A tabletop sun tracker compares four photoresistors to find the light, and this part decides what each of them sees. Origin at the middle of its rear top edge, X down, Z forward. A circuit board lies against the rear face. The cells stand 2.1 mm out of it, each 5.1 x 4.3 mm: the left and right ones at X 15, Y ±7.8, the upper and lower ones at X 14.95 and 19.85, Y 0, with their short sides along X. M2 screws come from behind at X 3.2 and 25.4, Y ±12.

The solar panel's normal leans 16° from Z toward the top edge. The panel's frame stands 0.4 mm off that edge, with its side along the normal. Each pair must read alike when light comes along that normal, and clearly differ at 5° off. Glare from the table below must stay out.

The table can come up to X 33, and there is 50 mm of room in front. Expect 10 N knocks at the tip, dry rooms and 200 pieces a year.

Left and right are parted by two walls, 37 mm long, with a 1.6 mm slit outside the root of each. Light along the panel's normal leaves the wall's edge about 15 mm above the slit, so at 5° off the shadow covers 15 x tan 5° = 1.3 mm of it.

A floor joins the walls on the table's side and keeps glare off the upper and lower cells, and glare from straight below off the left and right ones. The slits reach 17.2 mm across, so a 16.5 mm floor would let glare into the outer 0.35 mm of each slit. This one is 22 mm wide, which takes it 2.4 mm past each slit. Glare from the side is not all kept out: the floor stands 6 mm from the slit's middle, so from beyond atan(2.4 / 6) = 22° to the side it passes the floor's end and gets into the slit. A 34 mm floor would raise that to 54°. The floor leans, so it cannot compare upper with lower. That pair shares one window, 4.8 x 1.4 mm, in a block between the walls. The window is shifted 5.3 x tan 16° = 1.5 mm toward the top edge, which puts it on the panel's normal through the middle of the pair. At 5° off, one cell gets 2.6 mm of light and the other 1.6 mm.

It is printed solid in PETG, so that no light leaks through, on its back with the shade upright. A 10 N knock at the tip bends the channel's root to about 3 MPa, little even across layers. The plate is 30 x 36 x 4 mm and ends 3 mm short of the table.

The part in OpenSCAD (millimetres):

```openscad
// Sensor tab.

$fn = 96;
eps = 0.01;

PLAY = 0.2;  // a side, round bought parts in printed pockets
INSERT_M2 = 2;  // thread; the hole is 1 larger than the thread
TAB_BEND = 16;
TAB_L = 30;
TAB_W = 36;
TAB_T = 4;
TAB_CORNER = 3;
TAB_HOLES = [for (x = [3.2, 25.4], y = [-12, 12]) [x, y]];  // mirrored about Y 0
SHADE_L = 37;
SHADE_LEAN = 7;
SHADE_WALL = 1.4;
SHADE_W = 14;
SHADE_FLOOR_W = 22;
SHADE_TOP = 9;
SHADE_FLOOR = 21;
SHADE_CORNER = 1;
TAB_EDGE = 0.6;
SLIT_W = 1.6;  // a light slit at the root of each wall, for left and right
SLIT_L = 3.6;
LDR_D = 5.1;
LDR_W = 4.3;
LDR_H = 2.1;
LDR_SEAT = 2.8;
LDR_APART = 4.9;
EYE_X = 17.4;
EYE_H = 7.4;
EYE_W = 1.4;
EYE_WINDOW = 4.8;
EYE_FOOT = 8.8;
EYE_WALL = 1.2;
EYE_WINDOW_X = EYE_X - (EYE_H - LDR_H) * tan(TAB_BEND);
SLITS = [for (side = [-1, 1]) [(SHADE_TOP + SHADE_FLOOR) / 2, side * (SHADE_W + SLIT_W) / 2]];

insert_r = (INSERT_M2 + 1) / 2;
rake = TAB_T * tan(TAB_BEND);
brow = EYE_WINDOW_X - EYE_WINDOW / 2 - EYE_WALL;

module rounded_rectangle(l, w, r) {
    offset(r) square([l - 2 * r, w - 2 * r], center = true);
}

// an XZ profile, extruded to both sides of Y 0
module across(w) {
    rotate([90, 0, 0]) linear_extrude(w, center = true) children();
}

// a round post with its top edge rounded
module corner_post() {
    rotate_extrude() {
        square([TAB_CORNER, TAB_T - TAB_EDGE]);
        square([TAB_CORNER - TAB_EDGE, TAB_T]);
        intersection() {
            translate([TAB_CORNER - TAB_EDGE, TAB_T - TAB_EDGE]) circle(TAB_EDGE);
            square([TAB_CORNER, TAB_T]);
        }
    }
}

module plate() {
    difference() {
        hull()
            for (x = [-rake - TAB_CORNER, TAB_L - TAB_CORNER], side = [-1, 1])
                translate([x, side * (TAB_W / 2 - TAB_CORNER), 0]) corner_post();
        // the raked end, at the bend
        across(TAB_W + 2)
            polygon([[rake, -TAB_T], [-2 * rake, 2 * TAB_T], [-TAB_L, 2 * TAB_T], [-TAB_L, -TAB_T]]);
    }
}

module wall_profile() {
    depth = SHADE_FLOOR - SHADE_TOP;
    hull() {
        translate([-depth, -TAB_T / 2])
            square([depth + SHADE_WALL / 2, SHADE_L + TAB_T / 2 - SHADE_CORNER]);
        translate([-depth + SHADE_CORNER, -TAB_T / 2])
            square([depth + SHADE_WALL / 2 - SHADE_CORNER, SHADE_L + TAB_T / 2]);
        translate([-depth + SHADE_CORNER, SHADE_L - SHADE_CORNER]) circle(SHADE_CORNER);
    }
}

// the shade: two walls between the left and the right sensor, on a floor that keeps the table's glare off the eye, and off the slits from straight below
module shade() {
    translate([SHADE_FLOOR, 0, TAB_T]) rotate([0, SHADE_LEAN, 0]) {
        translate([0, -SHADE_FLOOR_W / 2, -TAB_T / 2])
            cube([SHADE_WALL, SHADE_FLOOR_W, SHADE_L + TAB_T / 2]);
        for (side = [-1, 1])
            translate([0, side * (SHADE_W - SHADE_WALL) / 2, 0])
                across(SHADE_WALL) wall_profile();
    }
}

difference() {
    union() {
        plate();
        shade();
        // the eye's block, between the walls
        translate([brow, -(SHADE_W - SHADE_WALL) / 2, TAB_T - eps])
            cube([SHADE_FLOOR + SHADE_WALL / 2 - brow, SHADE_W - SHADE_WALL, EYE_H - TAB_T + eps]);
    }

    // the eye's slot
    across(EYE_W)
        polygon([
            [EYE_X - EYE_FOOT / 2, LDR_SEAT - eps],
            [EYE_X + EYE_FOOT / 2, LDR_SEAT - eps],
            [EYE_X + EYE_FOOT / 2, LDR_SEAT],
            [EYE_WINDOW_X + EYE_WINDOW / 2, EYE_H],
            [EYE_WINDOW_X + EYE_WINDOW / 2, EYE_H + eps],
            [EYE_WINDOW_X - EYE_WINDOW / 2, EYE_H + eps],
            [EYE_WINDOW_X - EYE_WINDOW / 2, EYE_H],
            [EYE_X - EYE_FOOT / 2, LDR_SEAT]
        ]);

    // the sensors' pockets
    translate([0, 0, -eps]) linear_extrude(LDR_SEAT + eps) {
        for (p = SLITS)
            translate(p) rounded_rectangle(LDR_D + 2 * PLAY, LDR_W + 2 * PLAY, 1);
        translate([EYE_X, 0])
            rounded_rectangle(LDR_APART + LDR_W + 2 * PLAY, LDR_D + 2 * PLAY, 1);
    }

    // the light slits and the insert holes
    translate([0, 0, -eps]) linear_extrude(TAB_T + 2 * eps) {
        for (p = SLITS)
            translate(p) square([SLIT_L, SLIT_W], center = true);
        for (p = TAB_HOLES)
            translate(p) circle(insert_r);
    }
}
```
